One shaft carries a cut-out goalkeeper at its rear and the rocker that drives him at its front. Distances run forward from the keeper's back face:
- keeper's driving arm, 3 mm thick: -3 to 0
- keeper: 0 to 3
- fixed bearing plate: 6.5 to 24.5, with a sleeve of 6.2 mm bore
- rocker's driving arm: 62.7 to 65.7
- rocker: 65.7 to 71.7, then about 15 mm of washers and nuts

Both arms have slots 4.6 mm across the flats and 6.2 mm across the round. The slots must stay parallel, and the shaft must fix both arms' positions along it. Everything is held by M6 nuts, one of them just in front of the bearing plate.

The shaft swings through 87°, ten times a minute. A trapped finger can load it with 35 N sideways, 66 mm ahead of the plate. Two a year.

The bending load picks the steel. At the plate's front face it is 35 × 66 = 2300 N mm, on an M6 thread with a 4.8 mm root: about 215 N/mm². Mild steel would be close to its yield point there, so I use 42CrMo4.

The shaft is 6 mm bright rod, 106 mm long. Flats 4.5 mm apart are milled at both ends, in line with each other. They stop in shoulders 62.7 mm apart, and each driving arm seats against one. That sets keeper and rocker in their planes without spacers, and the torque passes through the flats.

M6 threads run 11 mm from the rear end and 72 mm from the front. Between them 23 mm stays plain, where the keeper and most of the sleeve sit. The front thread starts just inside the sleeve, so the nut ahead of the plate can pull up tight. The rear end leaves 12 mm for the arm and a lock nut.

The model, in build123d:

```python
"""Pivot shaft. Threaded M6 from both ends. The flats end in the shoulders that the two drive arms seat on.

Z runs forward from the shaft's rear end, so the keeper's back face is at z = 12.
The constants that end in _Y run rearward from the back face of the bearing plate.
"""

from build123d import *

VENEER = 3
FLOAT = 0.6
LEAD_IN = 0.5
FRONT_DISC_Y = -66
PIVOT_D = 6
PIVOT_L = 106
PIVOT_FLATS = 4.5
PIVOT_TAIL = 12
DRIVE_ARM_T = 3
NUT = {3: (5.5, 2.4), 4: (7, 3.2), 5: (8, 4.7), 6: (10, 5.2)}  # across flats, height
WASHER = {3: (3.2, 7, 0.5), 4: (4.3, 9, 0.8), 5: (5.3, 10, 1), 6: (6.4, 12, 1.6)}  # bore, outside, thickness
STAND_OFF = WASHER[6][2] + NUT[6][1]  # a washer and a nut
ROCKER_Y = FRONT_DISC_Y + STAND_OFF
KEEPER_Y = FLOAT / 2 + 2 * WASHER[6][2] + VENEER
PIVOT_BODY_L = KEEPER_Y - ROCKER_Y - DRIVE_ARM_T  # between the shoulders that set keeper and rocker in their planes
ON_FLOOR = (Align.CENTER, Align.CENTER, Align.MIN)


def half_section(*points):
    """The section of a round piece, from points (radius, z), to be revolved about Z."""
    with BuildSketch(Plane.XZ) as sketch:
        with BuildLine():
            Polyline(*points, close=True)
        make_face()
    return sketch.sketch


radius = PIVOT_D / 2
with BuildPart() as part:
    revolve(half_section((0, 0), (radius - LEAD_IN, 0), (radius, LEAD_IN), (radius, PIVOT_L - LEAD_IN), (radius - LEAD_IN, PIVOT_L), (0, PIVOT_L)), Axis.Z)
    for start, end in ((0, PIVOT_TAIL), (PIVOT_TAIL + PIVOT_BODY_L, PIVOT_L)):
        with Locations(*[(0, side * (PIVOT_FLATS / 2 + radius), start) for side in (-1, 1)]):
            Box(PIVOT_D, PIVOT_D, end - start, align=ON_FLOOR, mode=Mode.SUBTRACT)

result = part.part
```
